Ten laptop adapters stand on the floor of a charging cart, between a bulkhead and this piece, which keeps them from falling out when the rear doors are opened. The adapters measure up to 110 x 65 x 40 mm and weigh 0.35 kg each. The front face belongs 85 mm out from the bulkhead, in line with the trays above. At the ends are the cabinet's side wall and a mains cover, 512.5 mm apart. The floor is flat sheet steel. A knock to the cart can throw all ten adapters against the top edge with 35 N, and a technician reaches over that edge by hand. One per cart makes 2,000 a year.

The floor and bulkhead already make two sides of a tray, so a single folded angle completes it. It stands 60 mm high, just above the middle of an adapter on end, so that a knock doesn't tip one over the edge.

1 mm DC01 steel is enough: 35 N at the top gives 35 x 60 = 2,100 Nmm at the foot, and over the 511.5 mm length that is about 25 MPa. The top is returned inward by 8 mm. This stiffens the long edge and puts a round bend under the technician's arm, and still leaves 77 mm for a 65 mm adapter. But the cut edge then faces into the tray, where a hand that comes back out with an adapter can catch on it, and left as the laser cuts it, its sharp corners could cut the skin. Both corners of that edge are therefore rounded to 0.3 mm before the blank is folded, which leaves 0.4 mm of the sheet's thickness flat between them.

A 15 mm foot points toward the bulkhead and is welded to the floor. There is 0.5 mm free at each end. The blank is a plain rectangle, laser cut, rounded along that edge, folded twice and powder coated with the cabinet.

CAD program (OpenSCAD, mm):

```openscad
/*
Floor lip. With the floor and the bulkhead it forms the lowest adapter tray.

y = 0 is its front face, and the bulkhead lies at y = 85; z = 0 is the floor, and x = 0 the middle of its length.
*/

$fn = 96;

WIDTH = 575;
SHEET = 1;
INSIDE = WIDTH / 2 - SHEET;
FLANGE = 15;
FLOOR_LIP = 60;
RETURN = 8;
EDGE = 0.3; // radius on both corners of the return's cut edge, which a hand can meet
BOX_X = -226;

length = INSIDE - BOX_X - 1;

// points of a quarter circle or other arc, from angle a to angle b
function arc(centre, r, a, b) =
    let (steps = ceil($fn * abs(b - a) / 360))
    [for (i = [0 : steps])
        let (t = a + (b - a) * i / steps)
        centre + r * [cos(t), sin(t)]];

module profile() {
    bottom_bend = [2 * SHEET, 2 * SHEET];
    top_bend = [2 * SHEET, FLOOR_LIP - 2 * SHEET];

    polygon(concat(
        // outside of the bends
        arc(top_bend, 2 * SHEET, 90, 180),
        arc(bottom_bend, 2 * SHEET, 180, 270),
        [[FLANGE, 0], [FLANGE, SHEET]],
        // inside of the bends
        arc(bottom_bend, SHEET, 270, 180),
        arc(top_bend, SHEET, 180, 90),
        // cut edge of the return, rounded before folding
        arc([RETURN - EDGE, FLOOR_LIP - SHEET + EDGE], EDGE, -90, 0),
        arc([RETURN - EDGE, FLOOR_LIP - EDGE], EDGE, 0, 90)
    ));
}

rotate([90, 0, 90])
    linear_extrude(length, center = true)
        profile();
```
